When a drone's front arm is swung through its 112° of fold, this sliding piece turns with the arm, climbs over a fixed cam and drives the arm on to its stop. It moves in a plastic bore of 6.5 mm that narrows by half a degree a side, with opposite keyways 2.0 and 1.5 mm wide out to 3.8 mm radius, which line up with the fixed cam's lobes at mid-travel, and along a 3.01 mm pin; behind it, 4.4 mm from the floor of the fixed cam's valleys when the arm is at a stop, sits a coil spring of 6 mm outside diameter and 0.9 mm wire, which gives 22 N at the stops and 46 N after 1.41 mm of lift. The fixed cam is 6.2 mm across, with two opposite lobes 1.9 mm high, ramps of 70° and crests of 4°; the hinge is greased, and 120,000 are needed a year.

The face copies the fixed cam's: two lobes, 1.9 mm high, with the same 70° ramps. Crest meets crest at mid-travel, and from there the arm is pulled either way. At a stop the pull is 22 N x 1.9 mm / 1.22 rad = 34 N mm.

Near the crests the torque reaches about 72 N mm, and the plastic keyways must bear it. Two ears, 7.4 mm across their tips and 1.9 mm high, share it at roughly 10 N each, or 11 MPa. They are 1.8 and 1.3 mm wide to suit the keyways.

The body is 6.2 mm across, so it slides freely in the narrowing bore, and its 3.15 mm hole clears the pin. A flat back on a 2 mm base seats the spring.

Steel ramps under sliding load want a hard material and a helical shape, with no machining at this number. I choose 420 stainless, metal injection moulded.

The model, in build123d:

```python
"""Front cam."""

import math
from build123d import *

CAM_D = 6.2
CAM_BASE = 2
CAM_BORE = 3.15
CAM_CREST = 4
CAM_LIFT, CAM_RAMP = {"front": 1.9, "rear": 1.7}, {"front": 70, "rear": 102}  # the crests meet at mid-travel; at each stop 18 and 16 degrees of ramp are still in hand
CAM_TRACK, CAM_TRACK_GAP = 2.35, 0.2  # the rear cams' two lobes run on a track each, so that a ramp can be longer than a quarter turn
EAR_R, EAR_WIDTHS = 3.7, (1.8, 1.3)  # unequal, so that a cam goes in one way only


def tan(degrees):
    return math.tan(math.radians(degrees))


def polar(radius, degrees):
    return radius * math.cos(math.radians(degrees)), radius * math.sin(math.radians(degrees))


def corner(before, at, after, radius):
    """Start, middle and end of the arc that rounds a corner."""
    u, v = (before - at).normalized(), (after - at).normalized()
    half = math.radians(u.get_angle(v)) / 2
    reach = radius / math.tan(half)
    return at + u * reach, at + (u + v).normalized() * (radius / math.sin(half) - radius), at + v * reach


def outline(points, plane=Plane.XY, inset=0.0):
    """A closed outline through corners (x, y) or (x, y, radius), moved inward by inset."""
    if sum(a[0] * b[1] - a[1] * b[0] for a, b in zip(points, [*points[1:], points[0]])) < 0:
        points = points[::-1]
    given, moved, radii = [Vector(p[0], p[1]) for p in points], [], []
    for k, point in enumerate(points):
        u, v = (given[k] - given[k - 1]).normalized(), (given[(k + 1) % len(given)] - given[k]).normalized()
        moved.append(given[k] + Vector(-u.Y - v.Y, u.X + v.X) * (inset / (1 + u.dot(v))))
        radii.append(max(point[2] - math.copysign(1, u.cross(v).Z) * inset, 0.2) if len(point) > 2 else 0)
    turns = [corner(moved[k - 1], at, moved[(k + 1) % len(moved)], radii[k]) if radii[k] else (at,) for k, at in enumerate(moved)]
    with BuildSketch(plane) as sketch:
        with BuildLine():
            for last, turn in zip([turns[-1], *turns], turns):
                Line(last[-1], turn[0])
                if len(turn) > 1:
                    ThreePointArc(*turn)
        make_face()
    return sketch.sketch


def oblong(x, y, width, length, radius=0):
    return [(x + i * width / 2, y + j * length / 2, radius)[: 3 if radius else 2] for i, j in ((1, -1), (1, 1), (-1, 1), (-1, -1))]


def prism(points, start, end, draft=0.0, inset=0.0, plane=Plane.XY):
    """An outline drawn from one height to another; it narrows by the draft on its way."""
    with BuildPart() as part:
        if draft:
            loft([outline(points, plane.offset(start), inset), outline(points, plane.offset(end), inset + abs(end - start) * tan(draft))], ruled=True)
        else:
            extrude(outline(points, plane.offset(start), inset), end - start, dir=plane.z_dir)
    return part.part


def sector(inner, outer, start, end, plane=Plane.XY, radius=0):
    with BuildSketch(plane) as sketch:
        with BuildLine():
            for r in (inner, outer):
                CenterArc((0, 0), r, start, end - start)
            for angle in (start, end):
                Line(polar(inner, angle), polar(outer, angle))
        make_face()
        if radius:
            fillet(sketch.vertices(), radius)
    return sketch.sketch


def ears(start, end, play=0.0, draft=0.0):
    """A cam's two ears, on the line of its crests; with play, their keyways."""
    return [prism(oblong(way * (EAR_R - 0.8), 0, 1.6, width, 0.3), start, end, draft, -play / 2) for way, width in zip((1, -1), EAR_WIDTHS)]


def valley(end, inner, outer, middle):
    """Two helical ramps and the flat between them; z = 0 is that flat."""
    lift, ramp, steps = CAM_LIFT[end], CAM_RAMP[end], 8
    flat, top = (90 if end == "front" else 180) - CAM_CREST / 2 - ramp, lift + 1
    with BuildPart() as part:
        for way in (1, -1):
            loft([outline([(inner, lift * k / steps), (outer, lift * k / steps), (outer, top), (inner, top)], Plane.XZ.rotated((0, 0, middle + way * (flat + ramp * k / steps))))
                  for k in range(steps + 1)])
        extrude(sector(inner, outer, middle - flat, middle + flat), top, dir=(0, 0, 1))
    return part.part


def cam_face(end, base, bore):
    """Two lobes on a round base, their crests on the x axis."""
    tracks = [(1, CAM_D, 90), (1, CAM_D, 270)] if end == "front" else [(1, CAM_TRACK + CAM_TRACK_GAP / 2, 0), (CAM_TRACK - CAM_TRACK_GAP / 2, CAM_D, 180)]
    with BuildPart() as cam:
        add(tube(CAM_D, bore, base + CAM_LIFT[end]))
        for track in tracks:
            add(Pos(0, 0, base) * valley(end, *track), mode=Mode.SUBTRACT)
    return cam.part


def tube(outer, inner, height):
    with BuildPart() as part:
        with BuildSketch():
            Circle(outer / 2)
            Circle(inner / 2, mode=Mode.SUBTRACT)
        extrude(amount=height)
    return part.part


end = "front"

with BuildPart() as cam:
    add(cam_face(end, CAM_BASE, CAM_BORE))
    add(ears(0, CAM_BASE - 0.1))

result = cam.part
```
